A robot's harness rises through the middle of its greased base drive. Design the fixed tube that keeps cables and grease apart. One per robot, 400 a year.

Heights are from the lower face of the reducer's output, upward:

- Output: bore 48 mm from 0 to 18, with four M4 threads on a 60 mm circle in its lower face. Below it is an 80 mm hole in the base.
- Reducer input and gear: bore 50 mm from 18 to 110, turning at up to 1,200 rev/min.
- Rotary seal for a 45 mm shaft, from 111 to 118. It turns round the tube at 230°/s.
- Cable gland from 123 upward, turning too.
- Inside, a pressed plastic liner of 40.08 mm outside diameter, with a rim 44 mm across and 2.5 mm thick that rests on the tube's top end.

Grease must not creep down between tube and output. The only loads are the harness's twist and rub.

The neighbours leave a wall of only 2.5 mm between the 40 mm bore and the 45 mm seal land, over a length of 105.5 mm. Steel C45 is stiff enough for that and gives the lip a sound track. At 230°/s the land slides at 4.0 × 22.5 = 90 mm/s, so a turned surface will do without hardening.

A 72 mm flange, 6 mm thick, bolts under the output with four M4 screws and fits the base's 80 mm hole. Above it, a 47.97 mm pilot, 10 mm long, centres the tube in the 48 mm bore. A groove in that pilot holds an O-ring of 2 mm cord, squeezed to 1.6, which stops the grease.

From there up the tube is 45 mm, so it clears the spinning 50 mm bores by 2.5 mm all round. It ends at 119 mm, past the seal, and leaves 4 mm below the gland for the liner's rim. Land, pilot and bore are turned in one chucking, so that the lip runs true.

The tube is pushed up from below into the lip, which is narrower than 45 mm until the tube spreads it, and a top edge broken by only 0.3 mm, to 44.4 mm, could cut the lip or fold it over. So the top end is a smooth cone at 27° to the axis, 3.5 mm long, from 45 down to the 41.5 mm that seal makers ask for on this shaft, with no burr where it meets the land. It starts at 115.5 mm, clear of the lip's track near 112.5 mm, and leaves 0.75 mm of wall at the top. The bore's broken edge takes 0.3 mm of that, so the liner's rim rests on a flat 0.45 mm wide.

That rim would meet the lip ahead of the cone. So the liner is pressed in from above, after the tube has passed the seal and before the gland is fitted, with the tube's flange held up from below so that its screws don't take the push.

The model, in CadQuery:

```python
"""Cable tube. Heights are from the underside of the robot's base; the lower face of the reducer's output is at 182."""

import cadquery as cq

PLAY = 0.03  # in the seat of a spigot
CORD_ROOM = 1.6
CLEARANCE = 4.5  # M4
EDGE = 0.3

J1_FACE = 182  # of the output
TUBE_SEAL = (45, 62, 7)
GLAND_FROM = 305
CABLE_TUBE_BORE, CABLE_TUBE_TOP, J1_THROUGH = 40, GLAND_FROM - 4, 48
TUBE_GROOVE = (J1_FACE + 4, J1_FACE + 6.7)  # for the O-ring that keeps the J1 grease in
SEAL_LEAD, SEAL_LEAD_LONG = 41.5, 3.5  # a cone that leads the tube into the seal's lip
FLANGE, FLANGE_THICK = 72, 6
SPIGOT_TOP = J1_FACE + 10
SCREW_PCD = 60

foot = cq.Workplane("XY", origin=(0, 0, J1_FACE - FLANGE_THICK))

flange = foot.circle(FLANGE / 2).extrude(FLANGE_THICK).edges("%CIRCLE").chamfer(EDGE)

# the spigot's lands below and above the O-ring groove
lower_land = (
    cq.Workplane("XY", origin=(0, 0, J1_FACE))
    .circle((J1_THROUGH - PLAY) / 2)
    .extrude(TUBE_GROOVE[0] - J1_FACE)
    .faces(">Z")
    .edges()
    .chamfer(EDGE)
)
upper_land = (
    cq.Workplane("XY", origin=(0, 0, TUBE_GROOVE[1]))
    .circle((J1_THROUGH - PLAY) / 2)
    .extrude(SPIGOT_TOP - TUBE_GROOVE[1])
    .edges("%CIRCLE")
    .chamfer(EDGE)
)

# groove floor, seal seat and lead-in cone
groove_radius = J1_THROUGH / 2 - CORD_ROOM
stem = (
    cq.Workplane("XZ")
    .polyline([
        (0, J1_FACE),
        (groove_radius, J1_FACE),
        (groove_radius, SPIGOT_TOP),
        (TUBE_SEAL[0] / 2, SPIGOT_TOP),
        (TUBE_SEAL[0] / 2, CABLE_TUBE_TOP - SEAL_LEAD_LONG),
        (SEAL_LEAD / 2, CABLE_TUBE_TOP),
        (0, CABLE_TUBE_TOP),
    ])
    .close()
    .revolve(360, (0, 0), (0, 1))
)

bore = foot.circle(CABLE_TUBE_BORE / 2).extrude(CABLE_TUBE_TOP - J1_FACE + FLANGE_THICK)
screw_holes = (
    foot.polarArray(SCREW_PCD / 2, 45, 360, 4)
    .circle(CLEARANCE / 2)
    .extrude(FLANGE_THICK)
)

result = (
    flange.union(stem)
    .union(lower_land)
    .union(upper_land)
    .cut(bore)
    .edges(cq.selectors.RadiusNthSelector(0))  # both ends of the bore
    .chamfer(EDGE)
    .cut(screw_holes)
)
```
